- Two shafts of a 12 kV switch are turned through drive pipes, and each cubicle brings its pipes in from a different side. On each shaft's hub this disc carries the crank, which the installer must be able to reset to another angle with ordinary spanners.
- Hub, from its shoulder outward: a spigot 35.8 mm in diameter and 10 mm long. The crank's plate, 5 mm thick, needs the outer half. Behind the shoulder the hub is 40 mm across.
- The crank is held by two M8 bolts opposite each other, 33 mm from the shaft's axis, with lock nuts behind the disc.
- The wall lies 70 mm from the shaft's axis.
- Worst torque: 115 N m, from 250 N on a jammed panel handle.
- Dry indoor air.
- Two per switch: 4,000 a year.

The crank has to be adjustable and yet carry 115 N m, so the disc offers a ring of bolt holes. It is laser-cut from 5 mm S235, which leaves the crank its half of the spigot, and is welded to the hub.

- **Ten 9 mm holes on a 66 mm circle:** they set the crank in steps of 36°. Ten is an even number, so every hole has one opposite for the second bolt. Between neighbours 11 mm of plate remains.
- **Room for nuts:** an M8 nut is 15 mm across its corners. On this circle it stays about 5 mm clear of the 40 mm hub, which leaves space for the weld.
- **Diameter 90 mm:** 7.5 mm of plate remains outside the holes.
- **Load:** each bolt takes 115 / 0.066 = 1.74 kN. Even if the joint slips until the bolts bear, that is 1,740 / (8 x 5) = 44 MPa, so mild steel is enough.

The part in OpenSCAD (millimetres):

```openscad
// Index disc.
// Its ring of holes sets the crank to the way that the drive pipe comes from.

$fn = 96;

clear_m8 = 9;  // clearance hole
hub_spigot = 36;
disc_d = 90;
disc_t = 5;
disc_pcd = 66;
disc_holes = 10;
eps = 0.01;


// Hole along z, through the whole disc.
module drill(d) {
    cylinder(d = d, h = disc_t + 2 * eps, center = true);
}


module disc_holes(count) {
    drill(hub_spigot);
    for (i = [0 : count - 1])
        rotate([0, 0, i * 360 / count])
            translate([disc_pcd / 2, 0, 0])
                drill(clear_m8);
}


module index_disc() {
    difference() {
        cylinder(d = disc_d, h = disc_t, center = true, $fn = 192);
        disc_holes(disc_holes);
    }
}


index_disc();
```
